When a centrifuge's lid closes, a motor-driven hook must catch it, draw it onto its gasket and hold it. Design that hook. Sizes are from its pivot, seen from the front, locked.

- Pivot: a 7.94 mm journal, with 4.6 mm of free width along it.
- Strike on the lid: a bar 4 mm thick from left to right, straight above the pivot, with its top at 31.9 mm. The eye over it is 12 mm high and 8 mm from front to back.
- The gasket may hold the bar up to 2 mm higher until the hook draws it down.
- Drive: a 4 mm pin on a crank of 7 mm radius, whose shaft lies 32 mm right and 16 mm up. Locked, the crank must stand square to the pin's path in the hook.
- Open, the hook must clear the strike.
- A failed rotor may pull the strike up with 4 kN, which must not turn the hook.
- 50,000 cycles; 800 hooks a year.

A flat plate can do all of this, so the hook is laser-cut from 4 mm sheet and only its 8 mm pivot bore is reamed.

The nose bears on the bar at 32 mm, directly above the pivot, so the lid's pull has almost no lever to turn the hook. Its underside then rises 2.5 mm towards the tip. This ramp catches a bar that the gasket still holds up, and draws it down.

The spine has to pass beside the strike, which bends it. It is 11 mm wide, and the pull runs about 13 mm from its middle: 4,000 / 44 + 4,000 x 13 / 81 = about 730 MPa. The nose is loaded about as highly. Mild steel would open at a third of that, so I use wear plate of 450 HB, which yields above 1,000 MPa and also resists rubbing at ramp and slot.

The tail's slot is 4.3 mm wide, with 15 mm between its end centres for the pin's 14 mm of possible travel. The crank swings the hook 22.6 degrees, and the tip then clears the strike by about 4 mm. Blackening and a film of oil slow rust.

The part in build123d (millimetres):

```python
"""Hook. Its ramp draws the strike down; the lid's pull then runs straight through the pivot."""

from math import asin, atan2, degrees, hypot
from build123d import *

CUT = Mode.SUBTRACT
HOOK_T = 4
HOOK_R = 32
CRANK_OFF = (32, 16)
CRANK_R = 7
HOOK_SWING = 2 * degrees(asin(CRANK_R / hypot(*CRANK_OFF)))
SLOT_ANGLE = degrees(atan2(CRANK_OFF[1], CRANK_OFF[0])) - HOOK_SWING / 2


def rounded(points):
    """A face from corners (x, y) or (x, y, radius)."""
    face = Face(Wire.make_polygon([p[:2] for p in points]))
    for x, y, radius in (p for p in points if len(p) == 3):
        face = face.fillet_2d(radius, [face.vertices().sort_by_distance((x, y, 0))[0]])
    return face if face.normal_at().Z > 0 else -face


reach = hypot(*CRANK_OFF)
with BuildPart() as hook:
    with BuildSketch():
        add(rounded([(0, 0), (-8, 17, 6), (-8, HOOK_R, 2), (1.5, HOOK_R), (8, HOOK_R + 2.5, 1), (8, HOOK_R + 7, 2), (-19, HOOK_R + 7, 8), (-19, 12, 10), (-7, -4)]))
        Circle(9)
        with Locations(Rot(0, 0, SLOT_ANGLE)):
            with Locations(((reach + CRANK_R) / 2, 0)):
                SlotCenterToCenter(reach + CRANK_R + 2, 12)
            with Locations((reach, 0)):
                SlotCenterToCenter(2 * CRANK_R + 1, 4.3, mode=CUT)
        Circle(4, mode=CUT)
    extrude(amount=HOOK_T)

result = hook.part
```
